The spine stands behind the wearer's back in a powered leg exoskeleton. It passes the hip motors' reaction from a cross tube up to a backpack with shoulder straps. Heights are from the cross tube's centre.

- The aluminium cross tube, 25 mm high, 15 mm deep and 270 mm long, passes through at right angles and is joined for good.
- Load: 82 N m in the fore-and-aft plane.
- The pack hangs behind on three M5 nuts on the centreline, at 65, 133 and 232 mm. Their screws are driven from the wearer's side, and the 9.5 mm heads must not stand out toward the back.
- The top ends in a sewn pocket, 31 mm wide and 30.5 mm deep, open at 290 mm and closed at 331 mm.
- A foam pad covers the front down to 28 mm below the centre.
- The wearer carries it, so grams count. Two a year.

The pocket allows a 30 x 30 mm section, and bending asks for metal at its front and rear. I take 6061-T6 tube with 1.5 mm walls, because it welds well, sawn to 352 mm.

The cross tube passes through windows of 25.3 x 15.3 mm in the side walls. The front and rear walls, which bending loads most, stay whole there, and the weld runs round each window. The section left gives 82,000 / 1,488 = 55 MPa, low enough for metal softened by welding.

Each pack screw passes an 11 mm hole in the front wall and clamps only the rear wall, through 5.5 mm. Its head stays inside, and tightening cannot crush the tube.

Nine 22 mm holes in each side wall save 28 g. The lowest begins 79 mm above the cross tube's centre, clear of the weld. At the top pack screw all the cuts meet; even the full moment would make only about 88 MPa there.

The model, in CadQuery:

```python
"""Spine. The cross tube is welded into both side walls, away from the faces that bending loads most. The pack's screws clamp the rear wall alone.

Y runs up from the spine's foot, 22 mm below the cross tube's centre, and Z back toward the pack.
The heights in the constants are over the hip axis, which lies 150 mm below the cross tube's centre."""

import cadquery as cq

CLEAR = {3: 3.4, 4: 4.5, 5: 5.5, 6: 6.6}  # clearance holes
HEAD_ROOM = 11
WAIST_Y = 150
BACK_TUBE, SPINE_WALL, CROSS_TUBE, CROSS_WALL = (30, 30), 1.5, (25, 15), 2.5  # tubes: width, depth
SPINE_FOOT_Y = 128
SPINE_TOP_Y = 480
WELD_GAP = 0.15
SPINE_HOLES = (22, range(240, 470, 28))  # lighten the side walls, well above the weld: diameter, heights
PACK_SCREWS = [(0, 215), (0, 283), (0, 382)]

width, depth = BACK_TUBE
length = SPINE_TOP_Y - SPINE_FOOT_Y
screws = [(x, y - SPINE_FOOT_Y) for x, y in PACK_SCREWS]

# XZ faces -Y, so the tube is extruded backward to run up
bore = cq.Workplane("XZ").rect(width - 2 * SPINE_WALL, depth - 2 * SPINE_WALL).extrude(-length)
spine = cq.Workplane("XZ").rect(width, depth).extrude(-length).edges("|Y").fillet(SPINE_WALL).cut(bore)

cross_opening = (
    cq.Workplane("XY")
    .box(2 * width, CROSS_TUBE[0] + 2 * WELD_GAP, CROSS_TUBE[1] + 2 * WELD_GAP)
    .edges("|X")
    .fillet(CROSS_WALL + WELD_GAP)
    .translate((0, WAIST_Y - SPINE_FOOT_Y, 0))
)
head_holes = (
    cq.Workplane("XY", origin=(0, 0, -depth / 2))
    .pushPoints(screws)
    .circle(HEAD_ROOM / 2)
    .extrude(SPINE_WALL)
)
screw_holes = cq.Workplane("XY").pushPoints(screws).circle(CLEAR[5] / 2).extrude(depth, both=True)
side_holes = (
    cq.Workplane("YZ")
    .pushPoints([(y - SPINE_FOOT_Y, 0) for y in SPINE_HOLES[1]])
    .circle(SPINE_HOLES[0] / 2)
    .extrude(width, both=True)
)

result = spine.cut(cross_opening).cut(head_holes).cut(screw_holes).cut(side_holes)
```
